Behind a gate's side rail, this part holds a spring latch together as a unit that is screwed on from outside: four a rack, 6,000 a year. From the axis of its 8 mm pin, the rail's inner face is 13 mm away, with 4.5 holes for M4 at ±10 across and ±20 along; the space behind it is 29 deep from the rail and 36 wide. Along the axis it must hold, between two inner faces, a 12 mm spring 48.4 long, a 16 mm washer of 1.6, a 3 mm cross pin and 1 mm of play, and let an 11 mm bush enter at the outer end; the spring pushes with 5 to 16 N, and the pin, loaded sideways beyond the bush, can press on the inner end with about 180 N.

The spring needs a wall to push on, the pin a second point of guidance and the screws some thread, and one strip gives all three. It is DC01, 2 mm, pierced and tapped flat, then wrapped on a multi-slide into an open box 58 long, 26 deep and 32 wide. That leaves 3 mm behind it and 2 on each side in its space. The two open sides let spring and washer in.

The inside is 54 long: 48.4 + 1.6 + 3 + 1. The inner end has a hole of 9 for the pin and the outer end one of 12, which only clears the bush. Holes on either side of several bends never line up exactly, so both have 1 mm of play and the bush alone sets the axis.

Two feet, 18 long, lie on the rail. Sheet of 2 mm holds under three pitches of M4, so collars, 5 outside, are drawn 1 further, for four. Each takes 11 mm³ of steel, and its 3.3 tapping hole frees 17. Five pitches would need collars 1.5 high, which can't be drawn: even at 5 outside each takes 17, which leaves next to nothing for the hole that is pierced before drawing. The back has a slot of 42 × 8.

The model, in CadQuery:

```python
"""Guide. A folded box round the pin's axis, with its two feet on the rail's web."""

import cadquery as cq

RAIL_T = 3
PIN_INSET = 16
GUIDE_L = 58
GUIDE_W = 32
GUIDE_SLOT = (42, 8)
GUIDE_SCREWS = (20, 40)
GUIDE_T, GUIDE_FOOT, GUIDE_HOLES = 2, 18, (9, 12)  # holes for the pin and for the bush
COLLAR = (5, 1)  # outside and height; drawn and tapped, for four pitches of thread
M4 = 4
GUIDE_DEEP = 2 * (PIN_INSET - RAIL_T)

toe = GUIDE_L / 2 - GUIDE_FOOT

# the folded sheet, open between its feet
inside = (
    cq.Workplane("XY")
    .box(GUIDE_DEEP - 2 * GUIDE_T, GUIDE_W, GUIDE_L - 2 * GUIDE_T)
    .edges("|Y")
    .fillet(GUIDE_T)
)
gap = cq.Workplane("XY").box(GUIDE_DEEP, GUIDE_W, 2 * toe, centered=(False, True, True))
guide = (
    cq.Workplane("XY")
    .box(GUIDE_DEEP, GUIDE_W, GUIDE_L)
    .edges("|Y")
    .fillet(2 * GUIDE_T)
    .cut(inside)
    .cut(gap)
)

# the pin's hole through both ends, the bush's in the top one
pin = cq.Workplane("XY").circle(GUIDE_HOLES[0] / 2).extrude(GUIDE_L, both=True)
bush = cq.Workplane("XY").circle(GUIDE_HOLES[1] / 2).extrude(GUIDE_L)
slot = cq.Workplane("YZ").slot2D(*GUIDE_SLOT, angle=90).extrude(-GUIDE_DEEP)
guide = guide.cut(pin).cut(bush).cut(slot)

# collars inside the feet, and their screw holes
collars = (
    cq.Workplane("YZ")
    .workplane(offset=GUIDE_DEEP / 2 - GUIDE_T)
    .rarray(*GUIDE_SCREWS, 2, 2)
    .circle(COLLAR[0] / 2)
    .extrude(-COLLAR[1])
)
screws = cq.Workplane("YZ").rarray(*GUIDE_SCREWS, 2, 2).circle(M4 / 2).extrude(GUIDE_DEEP)

result = guide.union(collars).cut(screws)
```
